Foot of a stirring station, between a steel plate and the station's motor, a 40 x 40 mm fan. Datum: the station's axis.
- Two 4-40 screws clamp the whole station from above. They come through the fan at (-16, 16) and (16, -16), reach 5.9 mm below its underside and pull with 260 N each.
- The plate has 4-40 blind nuts at (-29, 15) and (29, -15).
- A board 50 mm wide hangs over the fan; a key can only reach down beyond x = ±25.
- The fan's 22 mm hub has its windings at the bottom and shouldn't be covered.
- 20 N may push sideways, 112 mm above the fan's underside.
- Stations stand 80 mm apart.
- 640 a year.

The station must come off the plate as one piece, so the base holds the clamping screws itself and has separate holes for the plate. It is 8 mm acetal, laser-cut, then drilled and tapped. Acetal takes a thread well, which saves 1,280 inserts a year.

The 5.9 mm of thread shears over about π x 2.85 x 5.9 / 2 = 26 mm², so 260 N gives 10 MPa. The screws end 2 mm above the plate. A push of 20 N asks the far screw for about 20 x 112 / 36 = 62 N, well below its clamping force.

The outline is 70 x 42 mm: 70 mm brings the plate's screws out past the board, and leaves 6 mm from their centres to the edge. Their holes are 3.2 mm. A 30 mm bore keeps the fan's hub uncovered and still leaves 6 mm of material between itself and the threads.

The model, in build123d:

```python
"""Sleeve base."""

from build123d import *

UNC4 = 2.85
UNC4_CLEAR = 3.2
BASE_X, BASE_Y, BASE_T = 70, 42, 8
MOUNTS = [(-29, 15), (29, -15)]
FAN_P = 32
STACK_HOLES = [(-FAN_P / 2, FAN_P / 2), (FAN_P / 2, -FAN_P / 2)]
SPACER_BORE = 30

with BuildPart() as base:
    with BuildSketch():
        RectangleRounded(BASE_X, BASE_Y, 2)
        Circle(SPACER_BORE / 2, mode=Mode.SUBTRACT)  # air for the fan's motor
        with Locations(*MOUNTS):
            Circle(UNC4_CLEAR / 2, mode=Mode.SUBTRACT)
        with Locations(*STACK_HOLES):
            Circle(UNC4 / 2, mode=Mode.SUBTRACT)
    extrude(amount=BASE_T)

result = base.part
```
